The yoke carries a tipping fingertip pad and turns about an upright axis. Datum: that axis and the yoke's underside.

- Pad: 30 mm disc, 7 thick, on a level 3 mm shaft at height 27. Its rim sweeps a radius of 15.6.
- Shaft bearings: two flanged, 3 × 6 × 2.5, flanges outward on side faces 21.5 from the axis.
- Bush below: 8 mm, 6.2 tall, greased at height 3.5. A 1.5 mm cross pin at height 7.3 turns the yoke.
- Yaw stops: a fixed lug of radius 10 under the yoke, to be met at radius 9. It stands 1.5 high on the carriage, whose top is 2 below the yoke.
- Pitch stop: a screw in the worm wheel's hub, to be met 5.5 below the shaft, outside one side face.
- Motor holder on that face: tongue 3.97 wide, 0.9 high, central, up to height 15; M2 screws at heights 2.5 and 10.5. It sets a worm mesh.
- Push on the pad: 10 N, at most 40 N.
- Dry room; three a year.

A U milled from aluminium 6061-T6 holds the pad between two 5 mm cheeks, 33 mm apart. The disc has 1.5 mm on each side, and its rim clears the 9 mm floor by 2.4 mm.

Both bearing seats are reamed in one pass through the cheeks, so the shaft runs true. The floor is deep enough for the bush and the cross pin above it.

The mesh depends on where the motor holder sits. One cheek therefore has a groove 4.03 mm wide and 1 mm deep, with each flank held to ±0.012 mm. Its 1.5 mm corners suit a 3 mm cutter. The tongue's flanks have the same ±0.012 mm, so at the worst limits the tongue is 3.994 mm wide. A 4 mm groove could be as narrow as 3.976 mm and bind by 0.018 mm; this one is at least 4.006 mm and clears by 0.012 mm. The holder can then sit up to 0.054 mm off centre, which takes at most 0.04 mm of the mesh's 0.06 mm backlash while it stands upright. Leaning in the groove, with 0.108 mm of room over 15 mm of tongue, it could be 0.054 + 0.108 × 12 / 15 = 0.14 mm off at the shaft's height, take 0.10 mm and jam the worm. So hold the tongue flat against the flank on the worm's side while the screws are tightened; the mesh then only gains play, at most 0.04 mm. Counting that cheek as 4 mm thick and 8 mm wide beside the upper screw hole, a 40 N push along the shaft gives 40 × 16.5 / 21.3 = 31 MPa.

Two 2 mm pins pressed in from below meet the yaw lug, and a third through the grooved cheek stops the pitch.

The part in FreeCAD (millimetres):

```python
"""Yoke."""

import math
import FreeCAD as App
import Part
from FreeCAD import Vector

THREAD_PITCH = {1.6: 0.35, 2: 0.4, 2.5: 0.45, 3: 0.5, 4: 0.7, 6: 1}
LEAD_IN = 0.3
PRESS = 0.01
DRILL_POINT = 140
PITCH_BEARING_OUTER = 6  # MF63ZZ
PIN_D = 2
SHORT_PIN_L = 6
YOKE_W, YOKE_D, YOKE_H, YOKE_FLOOR, CHEEK, PITCH_H = 43, 10, 32, 9, 5, 27
BUSH_D = 8
DRIVE_PIN_D, DRIVE_PIN_Z = 1.5, 7.3
GREASE_D, GREASE_Z = 2.5, 3.5
YAW_STOP_R = 9
YAW_PIN_DROP = 1.7
YAW_PIN_ROOM = 0.5  # each pin is pressed in to a gauge, so that it clears the carriage whatever its length
CHEEK_SCREWS_Z = (2.5, 10.5)
KEYWAY_W = 4.03  # clears the holder's 3.97 tongue with every flank at its worst limit
KEYWAY_DEPTH = 1
KEYWAY_L = 17
KEYWAY_R = 1.5
HOME_R = 5.5
UP = Vector(0, 0, 1)
MINUS_X = Vector(-1, 0, 0)
PLUS_Y = Vector(0, 1, 0)


def pilot(kind, d, depth):
    """Diameter and full depth of the drill that goes before a tap or a reamer."""
    if kind == "tap":
        return d - THREAD_PITCH[d], depth + 1.6 * THREAD_PITCH[d]
    if kind == "ream":
        return round(d - 0.2, 1), depth + 0.6
    return d, depth


def hole_shape(kind, hole_d, depth, through):
    """One hole, from its mouth along +z."""
    r, (d, deep) = hole_d / 2, pilot(kind, hole_d, depth)
    mouth = [(r + LEAD_IN, 0), (r, LEAD_IN)] if kind == "ream" else [(r, 0)]
    if through:
        floor = [(r, depth), (0, depth)]
    else:
        step = [(r, depth), (d / 2, depth)] if d < hole_d else []
        floor = [*step, (d / 2, deep), (0, deep + d / 2 / math.tan(math.radians(DRILL_POINT / 2)))]
    points = [Vector(x, 0, z) for x, z in [(0, 0), *mouth, *floor, (0, 0)]]
    return Part.Face(Part.makePolygon(points)).revolve(Vector(0, 0, 0), UP, 360)


def drill(body, table):
    for kind, d, depth, way, places, through in table:
        shape = hole_shape(kind, d, depth, through)
        for at in places:
            placement = App.Placement(Vector(*at), App.Rotation(UP, way))
            body = body.cut(shape.transformed(placement.toMatrix()))
    return body


YAW_STOP_PINS = [(s * YAW_STOP_R, 0, 0) for s in (-1, 1)]
KEYWAY_FLOOR = YOKE_W / 2 - KEYWAY_DEPTH
# kind (drill, tap or ream), d, depth, way, at, through
YOKE_HOLES = [
    ("drill", GREASE_D, YOKE_D, PLUS_Y, [(0, -YOKE_D / 2, GREASE_Z)], True),
    ("drill", DRIVE_PIN_D + 0.05, YOKE_D, PLUS_Y, [(0, -YOKE_D / 2, DRIVE_PIN_Z)], True),
    ("ream", BUSH_D, YOKE_FLOOR, UP, [(0, 0, 0)], True),
    ("ream", PIN_D, SHORT_PIN_L - YAW_PIN_DROP + YAW_PIN_ROOM, UP, YAW_STOP_PINS, False),
    ("ream", PITCH_BEARING_OUTER - PRESS, YOKE_W, MINUS_X, [(YOKE_W / 2, 0, PITCH_H)], True),
    ("ream", PIN_D, CHEEK, MINUS_X, [(YOKE_W / 2, 0, PITCH_H - HOME_R)], True),
    ("tap", 2, CHEEK + 0.5, MINUS_X, [(KEYWAY_FLOOR, 0, z) for z in CHEEK_SCREWS_Z], False)]

yoke = Part.makeBox(YOKE_W, YOKE_D, YOKE_H, Vector(-YOKE_W / 2, -YOKE_D / 2, 0))
yoke = yoke.cut(Part.makeBox(YOKE_W - 2 * CHEEK, YOKE_D, YOKE_H,
                             Vector(-YOKE_W / 2 + CHEEK, -YOKE_D / 2, YOKE_FLOOR)))
keyway = Part.makeBox(KEYWAY_DEPTH, KEYWAY_W, 2 * KEYWAY_L, Vector(KEYWAY_FLOOR, -KEYWAY_W / 2, -KEYWAY_L))
keyway = keyway.makeFillet(KEYWAY_R, [e for e in keyway.Edges if abs(e.Length - KEYWAY_DEPTH) < 1e-6])
yoke = yoke.cut(keyway)
yoke = drill(yoke, YOKE_HOLES)

result = yoke.removeSplitter()
Part.show(result)
```
